Air has to get from a robot's dust bin to its fan through a low space under the deck. Datum: robot's centre on the floor; x left, y rearward, z up.

The bin's outlet is 104 wide, from z 56.8 to 64.8. Its face lies at y 75.2 at mid-height and leans 5°, its top rearward; the bin is lowered from above and must wedge tight. A 3 mm foam seal, 114 x 15.4 outside, goes between them, squeezed to 2.1. The fan's inlet is Ø26 at (16, 115.5), its top at z 51, with a like foam ring on it. The fan hangs on rubber and moves slightly.

Chassis posts stand at (±63, 82) and (−32, 116), tops z 53.1, each bored for a 2.6 mm tapping screw. A separate flat cover, 1.8 thick, closes the duct from above; the deck is at z 71. Suction is 2,000 Pa. Make 150,000 yearly.

The duct is a shallow tray that narrows from the outlet's full width to a round end over the fan. Its underside at z 53.1 squeezes the fan's foam ring to 2.1 mm, so the moving fan touches only foam. The walls end at z 68.5, where the flat cover goes on and still clears the deck.

The front face leans 5° like the bin's, so a bin coming down presses the seal evenly and slides on it only over the last 10 mm (0.9 mm of squeeze / sin 5°).

One wide slot would leave the seal's edge unsupported. Eight openings of 11 x 8 mm with 2 mm bars between them keep the face stiff. Together they pass about 700 mm², more than the 573 mm² of the 27 mm hole to the fan.

ABS with side walls of 1.7 to 2 mm carries the suction. The front is upright inside and leans outside, so it thickens from 1.8 mm at its top to 3.2 mm at the tray's floor; the foam takes up the slight sink there. The tray draws vertically; one slide forms the grille. Three lugs rest on the posts.

CAD program (CadQuery, mm):

```python
"""Inlet duct."""

import math
import cadquery as cq

WALL = 2
STEEP = 0.6  # draft of tall walls
CLEAR = 2.9
LUG_R = 3.4  # round a screw
SEAL_GAP = 2.1
OUTLET_Z = (56.8, 64.8)
OUTLET_Y = 75.2
OUTLET_LEAN = 5
FAN_X = 16
FAN_Y = 115.5
FAN_INLET_D = 26
DUCT_X, DUCT_Y, DUCT_Z, DUCT_R = 58, 78.1, (53.1, 68.5), 21
DUCT_SCREWS = [(63, 82), (-63, 82), (-32, 116)]


def cos(a):
    return math.cos(math.radians(a))


def tan(a):
    return math.tan(math.radians(a))


def hull(z, *circles):
    """The belt at height z round circles (x, y, radius), which are listed anticlockwise."""
    def normal(a, b):
        return math.atan2(b[1] - a[1], b[0] - a[0]) - math.acos((a[2] - b[2]) / math.dist(a[:2], b[:2]))

    belt = cq.Workplane(origin=(0, 0, z))
    for k, (x, y, r) in enumerate(circles):
        before, after = circles[k - 1], circles[(k + 1) % len(circles)]
        start = normal(before, (x, y, r))
        sweep = (normal((x, y, r), after) - start) % math.tau
        first, middle, last = ((x + r * math.cos(start + sweep * f), y + r * math.sin(start + sweep * f)) for f in (0, 0.5, 1))
        belt = belt.lineTo(*first) if k else belt.moveTo(*first)
        belt = belt.threePointArc(middle, last)
    return belt.close()


def outlet_y(z):
    """The leaning face round the bin's outlet, at that height."""
    return OUTLET_Y + (z - sum(OUTLET_Z) / 2) * tan(OUTLET_LEAN)


FAN_SEAL_D = FAN_INLET_D + 1


def duct_outline(z, grow=0):
    r = 3 + grow
    return hull(z, (3 - DUCT_X, DUCT_Y + 3, r), (DUCT_X - 3, DUCT_Y + 3, r), (DUCT_X - 3, DUCT_Y + 12, r), (FAN_X, FAN_Y, DUCT_R + grow), (3 - DUCT_X, DUCT_Y + 12, r))


def grille():
    return (
        cq.Workplane(origin=(0, DUCT_Y - 0.4, sum(OUTLET_Z) / 2))
        .rarray(13, 1, 8, 1)
        .box(11, 5.2, OUTLET_Z[1] - OUTLET_Z[0])
        .edges("|Y")
        .fillet(1)
    )


z0, z1 = DUCT_Z
duct = duct_outline(z0, (z1 - z0) * tan(STEEP)).extrude(z1 - z0, taper=STEEP)
for (x, y), (dx, dy) in zip(DUCT_SCREWS, ((-7, 0), (7, 0), (7, -9))):
    duct = duct.union(hull(z0, (x, y, LUG_R), (x + dx, y + dy, 4)).extrude(WALL))

# Its front leans as the bin's outlet does, and carries the seal
low_y, top_y = (outlet_y(z) + SEAL_GAP / cos(OUTLET_LEAN) for z in DUCT_Z)
front = (
    cq.Workplane("YZ", origin=(-DUCT_X, 0, 0))
    .polyline([(low_y, z0), (DUCT_Y + 3, z0), (DUCT_Y + 3, z1), (top_y, z1)])
    .close()
    .extrude(2 * DUCT_X)
    .intersect(cq.Workplane(origin=(0, 75, z0)).rect(2 * DUCT_X - 1, 30).extrude(z1 - z0, taper=STEEP))
)

cavity = duct_outline(z1, -1.7).extrude(z0 + 1.8 - z1, taper=STEEP)
fan_hole = cq.Workplane(origin=(FAN_X, FAN_Y, z0)).circle(FAN_SEAL_D / 2).extrude(z1 - z0)
screw_holes = cq.Workplane(origin=(0, 0, z0)).pushPoints(DUCT_SCREWS).circle(CLEAR / 2).extrude(z1 - z0)

result = duct.union(front).cut(cavity).cut(fan_hole).cut(grille()).cut(screw_holes)
```
